Each end of a walking sculpture's built-up crankshaft needs a short stub that carries the last crank arm in the end wall's bearing.

Measured outward from the arm's inner face:
- The arm fills 0 to 6 mm and has an 8 mm reamed bore. An M3 screw crosses arm and stub at 3 mm and must hold both angle and place.
- The end wall fills 7 to 13 mm. Its ball bearing, 8 mm bore and 5 wide, lies from 8 to 13.
- Legs sweep past the arm's inner face, so nothing may stand out there.
- The outer end is in plain view and should not catch a sleeve.
- Radial load up to 65 N; no torque passes on.
- Two a year, indoors.

Arm and bearing have the same 8 mm bore, so one plain diameter serves both: 7.98 mm, which slips into each with 0.02 mm of room. The length is 13 mm, flush with the arm's inner face and with the outside of the wall, so neither legs nor sleeves meet an edge.

An M3 thread runs right across at 3 mm from the inner end. The stub is its own nut, and the screw fixes angle and place together.

From the middle of the arm to the middle of the bearing is 7.5 mm. The moment is 65 x 7.5 = 490 N mm, and the stress about 10 MPa before the cross hole raises it. Stainless 303 is chosen because it turns and taps easily and stays bright in view. The ends have 0.5 mm chamfers, and the outer one a 5 mm bore, 4 deep.

The part in build123d (millimetres):

```python
"""End journal."""

import math
from build123d import *

PLY = 6.0
WEB_THICKNESS = 6
WEB_GAP = 1
WEB_SCREW_D = 3
JOURNAL_D = 8
BORE_PLAY = 0.02  # in the bore of a bearing or web, taken off the journal
SHAFT_CHAMFER = 0.5
END_BORE, END_BORE_DEPTH = 5, 4
END_JOURNAL_LENGTH = WEB_THICKNESS + WEB_GAP + PLY
UP = (Align.CENTER, Align.CENTER, Align.MIN)
DOWN = (Align.CENTER, Align.CENTER, Align.MAX)


def chamfered_bar(diameter, length, lead_in):
    with BuildPart() as bar:
        Cylinder(diameter / 2, length, align=UP)
        chamfer(bar.edges().filter_by(GeomType.CIRCLE), lead_in)
    return bar.part


def drill_point(diameter):
    return diameter / 2 / math.tan(math.radians(59))


def web_seats(length, ends=2):
    """Where the webs' screws cross a journal."""
    return [WEB_THICKNESS / 2, length - WEB_THICKNESS / 2][:ends]


def tapped_journal(length, ends=2):
    """A plain bar with a tapped hole across it for each web (crank arm) that it carries. This stub carries one, at its inner end, z = 0."""
    bar = chamfered_bar(JOURNAL_D - BORE_PLAY, length, SHAFT_CHAMFER)
    with BuildPart() as journal:
        add(bar)
        with Locations(*[Location((0, 0, z), (90, 0, 0)) for z in web_seats(length, ends)]):
            Hole(WEB_SCREW_D / 2)
    return journal.part


shaft = tapped_journal(END_JOURNAL_LENGTH, ends=1)
with BuildPart() as journal:
    add(shaft)
    with Locations((0, 0, END_JOURNAL_LENGTH)):
        Hole(END_BORE / 2, END_BORE_DEPTH)
    with Locations((0, 0, END_JOURNAL_LENGTH - END_BORE_DEPTH)):
        Cone(0, END_BORE / 2, drill_point(END_BORE), align=DOWN, mode=Mode.SUBTRACT)

result = journal.part
```
